Each plate of a welding gun's swinging arm is clamped onto a square on the arm's shaft. The plate holds the upper half of the square; this part holds the lower half and draws the two together. Datum: the shaft's axis.

- Square: 30 mm across flats, standing on a corner, with its corners rounded to 5 mm. At its root it runs into the shaft with a radius of 0.76 mm.
- Arm plate: aluminium, 16 mm thick and 67 mm wide, ending 0.05 mm above the axis. It has two M10 threads, 26 mm either side, 20 mm deep.
- Torque through each square: 736 N m, at every weld at full pressure.
- No play may develop, and the arm must come off with the shaft in place.
- Spatter.

Two per gun, 400 a year.

Millions of torque pulses try to spread the joint, so I want a stiff, strong cap. It is milled from 42CrMo4 bar bought hardened and tempered, 16 mm thick and 67 mm wide like the arm plate.

A V-shaped seat takes the lower half of the square. The cap ends 0.05 mm below the axis, so there is a gap of 0.1 mm at the split. The screws close it and clamp the square without play; then the faces meet and the cap is bent no further.

The square's corner needs metal under it, and the screw seats need less. The cap is therefore 30 mm deep in the middle, which leaves some 11 mm below the corner, and 18 mm at the screws. That gives the screws a short grip, though a long one keeps its preload better under pulses, so they are secured with thread locker. The inner corners between the two depths are rounded to 0.76 mm to ease the notch.

The seat's edges are bevelled by 0.8 mm on both sides. They clear the shaft's root radius, and the cap fits either way round.

CAD program (build123d, mm):

```python
"""Hub cap."""

import math
from typing import NamedTuple
from build123d import *

UP = (0, 0, 1)
SIDES = (-1, 1)


def tan(a):
    return math.tan(math.radians(a))


class Thread(NamedTuple):
    d: float
    pitch: float
    core: float


DRILL_POINT = 118


class Holes(NamedTuple):
    """Like holes: their mouths, the way in, size and depth; kind is drill, flat (square floor), tap, ream or bore."""
    at: list
    way: tuple
    d: float
    depth: float
    kind: str = "drill"
    through: bool = False
    seat: tuple = None  # counterbore: diameter, depth
    thread: Thread = None
    lead: float = 0  # chamfer at the mouth
    pilot: tuple = None  # the hole under a tap or reamer: diameter, depth


def cleared(at, way, d, depth, seat=None):
    return Holes(at, way, d, depth, through=True, seat=seat)


PLAY = 0.1
CRANK_SLOT_R = 0.762
JOURNAL_D = 40
SQUARE = 30
SQUARE_TURN = 45
SQUARE_SEAT_BEVEL = 0.8
ARM_T = 16
LEG_HALF = 33.5
SPLIT, SQUARE_SEAT_R, HUB_SCREW_X, HUB_CAP_T, HUB_HUMP = 0.05, 4.5, 26, 18, (17, 30)  # the screws close the split, so the cap is bent no further
HUB_STEP_R = CRANK_SLOT_R  # it eases the notch between the cap's hump and its screw seats
HUB_CAP_HOLES = {"hub screws": cleared([(k * HUB_SCREW_X, 0, -HUB_CAP_T) for k in SIDES], UP, 10.5, HUB_CAP_T - SPLIT)}


def outline(*corners):
    """A closed outline through corners (u, v) or (u, v, radius)."""
    with BuildSketch() as shape:
        Polygon(*[c[:2] for c in corners], align=None)
        for u, v, radius in (c for c in corners if len(c) == 3):
            fillet(shape.vertices().sort_by_distance((u, v, 0))[0], radius)
    return shape.sketch


def panel(u0, u1, v0, v1, *radius):
    return outline((u0, v0, *radius), (u1, v0, *radius), (u1, v1, *radius), (u0, v1, *radius))


def spun(*profile):
    """A solid of revolution about z from a profile of (radius, z) or (radius, z, fillet)."""
    shape = outline(*profile)
    with BuildPart() as part:
        with BuildSketch(Plane.XZ):
            add(shape)
        revolve(axis=Axis.Z)
    return part.part


def hole_shape(h):
    r, seat_r, seat_z = h.d / 2, h.seat[0] / 2 if h.seat else 0, -h.seat[1] if h.seat else 0
    wall = [(seat_r, 0), (seat_r, seat_z)] if h.seat else []
    wall += [(r + h.lead, seat_z), (r, seat_z - h.lead)] if h.lead else [(r, seat_z)]
    depth = h.depth + h.through * 0.2
    if depth > h.lead - seat_z:
        wall.append((r, -depth))
    if h.pilot and not h.through:
        r, depth = h.pilot[0] / 2, h.pilot[1]
        wall += [(r, -h.depth), (r, -depth)]
    pointed = not h.through and (h.kind in ("drill", "tap") or h.kind == "ream" and depth > h.depth + 1)
    return spun((0, 0), *wall, (0, -depth - pointed * r / tan(DRILL_POINT / 2)))


def facing(point, way):
    """The place of a screw, plug or pin at that point, whose -z runs along way."""
    return Plane(point, z_dir=-Vector(way)).location


def drill(holes):
    for h in holes.values():
        shape = hole_shape(h)
        with Locations(*[facing(p, h.way) for p in h.at]):
            add(shape, mode=Mode.SUBTRACT)


def square_edges(part, y):
    """The edges of the shaft's square, or of a seat for it, that lie so far from the middle."""
    return [e for e in part.edges() if abs(abs(e.center().Y) - y) < 0.01 and math.hypot(e.center().X, e.center().Z) < JOURNAL_D / 2 - PLAY]


def square_seat():
    with BuildSketch() as shape:
        RectangleRounded(SQUARE, SQUARE, SQUARE_SEAT_R, rotation=SQUARE_TURN)
    return shape.sketch


holes = HUB_CAP_HOLES

half, low = HUB_HUMP
with BuildPart() as part:
    with BuildSketch(Plane.XZ) as shape:
        add(panel(-LEG_HALF, LEG_HALF, -HUB_CAP_T, -SPLIT))
        add(panel(-half, half, -low, -SPLIT))
        fillet([shape.vertices().sort_by_distance((k * half, -HUB_CAP_T, 0))[0] for k in SIDES], HUB_STEP_R)
        add(square_seat(), mode=Mode.SUBTRACT)
    extrude(amount=ARM_T / 2, both=True)
    chamfer(square_edges(part, ARM_T / 2), SQUARE_SEAT_BEVEL)
    drill(holes)

result = part.part
```
